Design the seal between a cast cap and the slanted opening of a painting robot's wrist castings. The same joint occurs twice on each robot, so we need 600 a year.

Origin at the centre of the face. The housing's elliptical rim is 106 x 150 outside and 96 x 136 inside; the cap's is 98 x 139 inside. Both are milled flat. Six M3 screws pass through it: at x = ±47, y = 0, and at x = ±33, y = ±47. Round each screw the housing has a boss of 4.5 mm radius that bulges into the opening, and the cap a larger one. With the screws tight, the faces stand 1 mm apart.

It must hold 60 mbar from inside, and keep out paint mist and gun wash with ketones and esters. Caps come off for service.

Gun wash decides the material. Many rubbers swell in ketones and esters; expanded PTFE doesn't, and it is soft enough to follow a milled face under M3 screws.

The sheet is 1.5 mm thick. Closing to 1 mm squeezes it by a third, which fills the small unevenness of both faces.

The housing's land is only 5 mm wide at the sides, and the cap's rim covers just 4 mm of that, so the gasket uses all of it, from the outer ellipse to the inner one. The screws stand about 1 mm inside its inner edge, so their 3.4 holes would be open notches. I therefore add ears of 4.5 mm radius that follow the bosses and leave 2.8 mm of material round each hole. Where the ears meet the strip, 1 mm radii keep the soft sheet from tearing when it is handled.

It is a flat shape cut from sheet on a knife plotter, with no tool to buy. It must not go on the laser: burnt PTFE gives off poisonous fumes, hydrogen fluoride among them.

The model, in build123d:

```python
"""Wrist gasket."""

import math
from collections import namedtuple
from build123d import *

CLEAR = {3: 3.4, 4: 4.5, 5: 5.5, 6: 6.6, 8: 9, 12: 13.5}


def both_sides(*spots):
    return tuple(dict.fromkeys((side * x, y) for x, y in spots for side in (1, -1)))


GASKET_FREE = 1.5
Cap = namedtuple("Cap", "r wall spots screw sink boss seat")  # a domed cap, and the wall of the housing under it
WRIST_CAP = Cap(53, 5, both_sides((47, 0), (33, 47), (33, -47)), 3, 6.5, 4.5, 6)


def make_flat(outline, thickness, holes, openings=()):
    """A plate or gasket from its outline, holes (diameter, spots) and openings."""
    with BuildPart() as sheet:
        with BuildSketch():
            add(outline)
            for opening in openings:
                add(opening, mode=Mode.SUBTRACT)
            for d, spots in holes:
                with Locations(*spots):
                    Circle(d / 2, mode=Mode.SUBTRACT)
        extrude(amount=thickness)
    return sheet.part


def oval(half_x, half_y):
    with BuildSketch() as outline:
        Circle(half_x) if half_x == half_y else Ellipse(half_x, half_y)
    return outline.sketch


def make_eared_gasket(outline, opening, spots, screw, ear):
    with BuildSketch() as window:
        add(opening)
        with Locations(*spots):
            Circle(ear, mode=Mode.SUBTRACT)
        fillet(window.vertices(Select.LAST), 1)
    return make_flat(outline, GASKET_FREE, [(CLEAR[screw], spots)], [window.sketch])


cap = WRIST_CAP

outer, inner = (oval(r, r * math.sqrt(2)) for r in (cap.r, cap.r - cap.wall))

result = make_eared_gasket(outer, inner, cap.spots, cap.screw, cap.boss)
```
